For a servo motor's stator we need the sheet, of which each motor takes 200. That makes 400,000 sheets a year.

Around the stack goes a warmed aluminium housing with a bore of 99.8 mm, which must still grip when hot. Inside turns a six-pole magnet rotor, 56.6 mm across, with a gap of 0.7 mm all round. Its magnets each cover 50° and put about 0.85 T into the gap.

The winding is three-phase, with full-pitch coils laid in from the bore. The motor gives 7 N m steadily and 22 N m at peak, at 3,000 rpm, so the field alternates at 150 Hz. The sheets must line up in the stacking jig.

At 400,000 a year, a progressive die is the obvious way, and 150 Hz is slow enough for ordinary 0.5 mm M400-50A sheet.

The outside is 100 mm, held to 0.05 mm either way, so it stays tight in the 99.8 mm housing. The bore is 58 mm for the 0.7 mm gap. Eighteen slots give three a pole, one for each phase.

Each tooth is 5 mm wide and gathers the flux of a 10.1 mm slot pitch: 0.85 x 10.1 / 5 = 1.7 T. The 7.5 mm yoke carries half a magnet's flux: 0.85 x 12.7 / 7.5 = 1.4 T. Both are below hard saturation, and the rest of the sheet is left for copper. The slot mouths are 2.2 mm, wide enough to lay the wires in.

One notch outside, 6.4 x 2.5 mm, clocks the sheets in the jig. It lies behind a tooth, where the yoke has metal to spare.

The part in build123d (millimetres):

```python
"""Lamination."""

import math
from build123d import *

STATOR_D = 100
STATOR_BORE = 58
LAMINATION = 0.5
SLOTS, TOOTH, YOKE, SLOT_MOUTH, TOOTH_TIP = 18, 5, 7.5, 2.2, 1.5
NOTCH_W, NOTCH_DEPTH = 6.4, 2.5  # clocks the sheets in the stacking jig, and the stack as it is shrunk in


def slot_outline(inset, front):
    """The stator slot on +x, between teeth of even width; its corners in turn. Front is its inset at the mouth."""
    half = math.pi / SLOTS
    width = lambda x: x * math.tan(half) - (TOOTH / 2 + inset) / math.cos(half)
    x0, x1 = STATOR_BORE / 2 + TOOTH_TIP + front, STATOR_D / 2 - YOKE - inset
    return [(x0, -width(x0)), (x1, -width(x1)), (x1, width(x1)), (x0, width(x0))]


def slot(inset=0.0, front=0.0):
    with BuildSketch(mode=Mode.PRIVATE) as plan:
        Polygon(*slot_outline(inset, front), align=None)
        fillet(plan.vertices().group_by(Axis.X)[-1], TOOTH_TIP - inset)
    return plan.sketch


with BuildPart() as sheet:
    with BuildSketch():
        Circle(STATOR_D / 2)
        Circle(STATOR_BORE / 2, mode=Mode.SUBTRACT)
        with PolarLocations(0, SLOTS):
            add(slot(), mode=Mode.SUBTRACT)
        with PolarLocations(STATOR_BORE / 2, SLOTS):
            Rectangle(4 * TOOTH_TIP, SLOT_MOUTH, mode=Mode.SUBTRACT)
        with Locations((0, STATOR_D / 2)):  # behind a tooth, where the yoke can spare it
            Rectangle(NOTCH_W, 2 * NOTCH_DEPTH, mode=Mode.SUBTRACT)
    extrude(amount=LAMINATION)

result = sheet.part
```
